One swinging arm of a microscope's binocular head is open at its front. The lid closes it and carries the eyepiece tube and the prism that feeds it.

Datum: the arm's hinge axis, in the arm's front face; x runs toward the tube.

- Arm outline: R16 about the hinge, tangent to an end 43 mm wide that reaches x = 62.5, with R16 corners.
- Two M2 threads in the arm at (55.5, ±14.5).
- Eyepiece tube: spigot 24.96 mm across and 2.9 mm long, glued square at (41, 0).
- Prism of 37 g, 18 mm wide, glued inside from x = 9 to 50; light leaves it round x = 41.
- A hand may push the eyepiece with 25 N, 75 mm above the lid.
- The arms turn 61 degrees against each other: the other arm's axis stands 72 to 132 degrees from x, turning toward y. Its front plate lies level with the lid and begins 22.5 mm from the hinge. The user should be able to read and repeat the setting.
- Wiped with ethanol; 2,000 a year.

The tube must stand square and stay there, so the lid is a flat 3 mm plate of 6061-T6, laser cut to the arm's outline and anodised. The tube's seat is reamed to 25 mm and masked from the anodising, which leaves 0.04 mm for the glue.

The weakest section runs through that bore, where 43 - 25 = 18 mm of width is left. A push of 25 N at 75 mm gives 1,875 N mm / (18 x 3² / 6) = 69 MPa, about a quarter of the alloy's yield.

The prism is glued on the solid part between x = 9 and the bore's edge at 28.5, roughly 350 mm², and the bore leaves its light free.

Seven engraved lines, 12 degrees apart round the hinge, span 72 degrees, which is more than the swing. They are 4 mm long and 0.3 mm deep, which outlasts print under ethanol. The other arm passes at 72 to 132 degrees from x, so the row runs from 66 to 138; a row that starts at 180 lies where that arm never comes, and the setting cannot be read. The figures 1, 4 and 7 are engraved 2 mm high on the hinge side of their lines.

The lines also need a mark to be read against. The designer of the other arm's plate is asked for a point 3 mm long that stands out from the plate's edge on its axis, toward the hinge. An engraved one has no room: that arm's eyepiece tube is 35 mm across and leaves only 1 mm of the plate free there. The point's tip passes 19.5 mm from the hinge and stays about 1.5 mm clear of the lid's edge. Two 2.4 mm holes take the screws.

The model, in build123d:

```python
"""Front lid. z runs into the arm, so the outside is at z = -3."""

from math import acos, cos, degrees, radians, sin
from build123d import *

ARM_R = 41
ARM_HALF = 21.5
KNUCKLE_R = 16
LID_T = 3
Z = Vector(0, 0, 1)
CUT = Mode.SUBTRACT
SIDES = (-1, 1)
CLEARANCE = {2: 2.4, 2.5: 2.9, 3: 3.4, 4: 4.5, 5: 5.5, 6: 6.6}


def polar(radius, angle, *rest):
    return (radius * cos(radians(angle)), radius * sin(radians(angle)), *rest)


def aim(at, along, across=None):
    return Plane(origin=at, x_dir=across, z_dir=along).location


def both(half):
    """An outline that is symmetric about its x axis."""
    return half + [(x, -y, *corner) for x, y, *corner in half[::-1] if y]


def outline(points):
    """A face through (x, y); a third number rounds that corner, or chamfers it if negative."""
    anticlockwise = sum(a[0] * b[1] - a[1] * b[0] for a, b in zip(points, points[1:] + points[:1])) > 0
    with BuildSketch() as sketch:
        Polygon(*[p[:2] for p in (points if anticlockwise else points[::-1])], align=None)
        for x, y, size in (p for p in points if len(p) > 2):
            corner = sketch.vertices().sort_by_distance((x, y))[0]
            fillet(corner, size) if size > 0 else chamfer(corner, -size)
    return sketch.face()


def holes(points, along, d, depth, **more):
    return [dict(at=tuple(p), along=tuple(along), d=d, depth=depth, **more) for p in points]


def clear(points, along, m, depth, sunk=False):
    return holes(points, along, CLEARANCE[m], depth, **({"countersink": round(2.24 * m, 2)} if sunk else {}))


def reamed(points, along, d, depth):
    return holes(points, along, round(d - 0.2, 1) if d < 13 else round(d) - 0.5, depth, ream=d)


def drill(table):
    cutters = []
    for hole in table:
        r, depth, sink, size = hole["d"] / 2, hole["depth"], hole.get("countersink", 0) / 2, hole.get("tap", hole.get("ream", 0)) / 2
        end = hole.get("tap_depth", depth - 0.5)
        mouth = [(sink, 0), (r, sink - r)] if sink else [(size, 0), (size, end), (r, end)] if size else [(r, 0)]
        section = [(0, -1), (mouth[0][0], -1), *mouth, (r, depth), (0, depth + 0.6 * r)]
        cutters.append(aim(hole["at"], hole["along"]) * Solid.revolve(Plane.XZ * outline(section), 360, Axis.Z))
    if cutters:
        add(cutters, mode=CUT)


def level(points, z):
    return [(p[0], p[1], z) for p in points]


CAP_SCREWS = [(ARM_R + 14.5, s * 14.5) for s in SIDES]


def arm_section(w=0):
    tangent = degrees(acos((KNUCKLE_R - ARM_HALF) / ARM_R))
    with BuildSketch() as section:
        Circle(KNUCKLE_R - w)
        add(outline(both([(0, 0), polar(KNUCKLE_R - w, tangent), (ARM_R, ARM_HALF - w), (ARM_R + ARM_HALF - w, ARM_HALF - w, 16 - w)])))
    return section.face()


FRONT_LID_HOLES = clear(level(CAP_SCREWS, -LID_T), Z, 2, 4)
TUBE_SEAT = reamed([(ARM_R, 0, -LID_T)], Z, 25, 4)
SPACING_TICKS = [66 + 12 * k for k in range(7)]  # the point on the other arm's plate passes from 72 to 132
TICK_FIGURES = {  # 2 high, by the number of their line
    1: [(0.1, -1), (0.3, -1), (0.3, 1), (0.1, 1), (-0.4, 0.5), (-0.4, 0.22), (0.1, 0.72)],
    4: [(-0.5, 1), (-0.5, -0.3), (0.3, -0.3), (0.3, -1), (0.5, -1), (0.5, 1), (0.3, 1), (0.3, -0.1), (-0.3, -0.1), (-0.3, 1)],
    7: [(-0.5, 1), (-0.5, 0.8), (0.29, 0.8), (-0.3, -1), (-0.09, -1), (0.5, 0.8), (0.5, 1)],
}

with BuildPart() as lid:
    extrude(arm_section(), amount=-LID_T)
    drill(FRONT_LID_HOLES + TUBE_SEAT)
    for angle in SPACING_TICKS:
        with Locations(Rot(0, 0, angle) * Pos(12.5, 0, -LID_T)):
            Box(4, 0.2, 0.6, mode=CUT)
    for number, figure in TICK_FIGURES.items():  # read from outside, with their tops toward the hinge
        angle = SPACING_TICKS[number - 1]
        extrude(aim(polar(8.5, angle, -LID_T), -Z, polar(1, angle - 90, 0)) * outline(figure), amount=0.3, both=True, mode=CUT)

result = lid.part
```
